In a robot's wrist joint this part links the reducer's turning side to the next arm piece. 600 a year.

z = 0 is the reducer's output face, z positive into the joint.
- Reducer: bore 40.1, twelve M3 threads on a 54 mm circle, the first at 15 degrees, 7 mm deep.
- Next piece: a socket of 72 mm bore, 12 deep, mouth at z = -1; behind it the piece is hollow, 68 mm wide. Six M4 screws enter radially at z = -7, at 30 degrees and every 60 on. A slot at 0 degrees takes a 4 mm pin at z = -5.
- The hollow motor shaft, 20 mm, ends at z = -4.5. Its bearing (20 x 32 x 7, from z = 0) must float endwise here. A 20 x 26 x 4 seal must keep grease out of the shaft's bore.
- A 15.01 mm tube with 13 mm bore is fixed on the axis; leads pass through it.
- Torque 55 N m, tilting moment 55 N m.

Five round seats must share one axis, so it is turned from 6061-T6. The bolt circle is then milled and the radial threads are cut in a jig.

Toward the joint, a 40.06 mm pilot centres it in the reducer and holds the bearing in a 32.01 mm seat, where the outer ring can slide. Behind follow the seal's seat and a 14.98 mm bore, 7 mm long, in which the tube is pressed to a shoulder.

Toward the next piece it is a 71.94 mm spigot. The twelve M3 heads are sunk 7 mm, with 6 mm of metal under them. The tilting moment pulls 4 x 55 / (12 x 0.054) = 340 N on the worst screw, and the torque puts 55 / (6 x 0.036) = 255 N on each M4. The radial threads lie midway between the counterbores, which leaves about 2 mm of wall.

The pin stands in a reamed hole.

The model, in CadQuery:

```python
"""Small output flange."""

import cadquery as cq

LEAD = 0.5  # lead-in chamfer
PITCH = {3: 0.5, 4: 0.7, 5: 0.8, 6: 1, 8: 1.25, 10: 1.5, 16: 1.5}  # M16 is the fine thread
CLEAR = {3: 3.4, 4: 4.5, 5: 5.5, 6: 6.6, 8: 9, 10: 11}
COUNTERBORE = {3: 6.5, 4: 8, 5: 10, 6: 11, 8: 14}
GAP = 1
PIN, PIN_IN, PIN_DOWN = (4, 8), 5, 4  # the clocking pins, the depth of their holes, and how far they lie inside a socket's mouth


class Socket:
    """The end of a link that takes a spigot: screws go in all round, and a rubber band covers them."""

    def __init__(self, r, bore, depth, screw, length, count):
        self.r = r  # over the band
        self.bore, self.depth = bore, depth
        self.screw, self.length, self.count = screw, length, count
        self.seat, self.spigot = self.r - 3, self.bore - 0.03
        self.sunk = 0.4  # the heads lie under the round seat


class Size:
    """One size of arm joint. z runs from the mouth to the cap, the branch points to +y."""

    def __init__(self, socket, case_screws, out, wave, seals, bearing, tube):
        self.socket = socket
        self.case_screws = case_screws  # thread, length, circle, count
        self.out = out  # diameter, screw circle
        self.wave = wave  # diameter, bore, screw circle, thread
        self.seals = seals  # between gear and motor: bore, outside; outside of the one on the motor shaft's nose
        self.bearing = bearing  # of the motor shaft: name, bore, outside
        self.tube = tube  # the centre tube: diameter, wall
        self.thick = GAP + self.socket.depth  # of the output flange


BEARING_W = 7
NOSE_SEAL_W = 4
SMALL = Size(Socket(43, 36, 12, 4, 10, 6), case_screws=(3, 25, 74, 12), out=(64, 54), wave=(40, 23, 33, 3),
             seals=(40, 55, 26), bearing=("6804", 20, 32), tube=(15, 1))

TUBE_SEAT, NOSE_SEAT = 12, 1 + NOSE_SEAL_W  # the centre tube and the seal on the shaft's nose are pressed in this deep


def output_flange_body(s):
    """Its pilot holds the motor shaft's front bearing, free to slide. Behind that a seal keeps the grease out of the hollow shaft, and the centre tube is pressed to a shoulder."""
    k, pilot, dish = s.socket, s.wave[0] / 2 + 0.03, s.out[1] / 2 - 1.6 * s.case_screws[0] - 2
    seat, seal, tube, bore, web = s.bearing[2] / 2 + 0.005, s.seals[2] / 2, s.tube[0] / 2 - 0.01, s.tube[0] / 2 - s.tube[1], -TUBE_SEAT - 2
    profile = [
        (tube, -TUBE_SEAT),
        (tube, -NOSE_SEAT - LEAD), (tube + LEAD, -NOSE_SEAT),
        (seal, -NOSE_SEAT),
        (seal, -1 - 0.3), (seal + 0.3, -1),
        (seat, -1),
        (seat, BEARING_W - LEAD), (seat + LEAD, BEARING_W),
        (pilot - LEAD, BEARING_W), (pilot, BEARING_W - LEAD),
        (pilot, 0),
        (k.spigot, 0),
        (k.spigot, -s.thick + LEAD), (k.spigot - LEAD, -s.thick),
        (dish, -s.thick),
        (dish, web),
        (bore, web),
        (bore, -TUBE_SEAT),
    ]
    return (
        cq.Workplane("XZ")
        .polyline(profile).close()
        .revolve(360, (0, 0, 0), (0, 1, 0))
        .faces("<Z").edges(cq.selectors.RadiusNthSelector(1)).fillet(0.5)
        .faces("<Z").edges(cq.selectors.RadiusNthSelector(0)).fillet(1)
    )


def out_screw(s):
    """Length of the output's screws, and the metal under their heads."""
    d = s.case_screws[0]
    length = {3: 12, 4: 16, 5: 20}[d]
    return length, length - 2 * d


def out_holes(s, d, depth):
    count = 2 * s.socket.count
    return (
        cq.Workplane("XY", origin=(0, 0, -s.thick))
        .polarArray(s.out[1] / 2, 90 / s.socket.count, 360, count)
        .circle(d / 2)
        .extrude(depth)
    )


def radial_hole(r, z, d, depth, angle=0):
    return (
        cq.Workplane("YZ", origin=(r, 0, z))
        .circle(d / 2)
        .extrude(-depth)
        .rotate((0, 0, 0), (0, 0, 1), angle)
    )


s = SMALL
k, d = s.socket, s.case_screws[0]

result = output_flange_body(s)

# counterbored holes for the output's screws
result = result.cut(out_holes(s, CLEAR[d], s.thick))
result = result.cut(out_holes(s, COUNTERBORE[d], s.thick - out_screw(s)[1]))

# tapped holes all round the spigot
tapped = round(k.length - (k.seat - k.bore) + k.sunk + 1.5, 1)
drilled = tapped + 2.5 * PITCH[k.screw]
for i in range(k.count):
    angle = 360 * (i + 0.5) / k.count
    z = -GAP - k.depth / 2
    result = result.cut(radial_hole(k.spigot, z, k.screw, tapped, angle))
    result = result.cut(radial_hole(k.spigot, z, round(k.screw - PITCH[k.screw], 2), drilled, angle))

# clocking pin
result = result.cut(radial_hole(k.spigot, -GAP - PIN_DOWN, PIN[0], PIN_IN + 0.5))
```
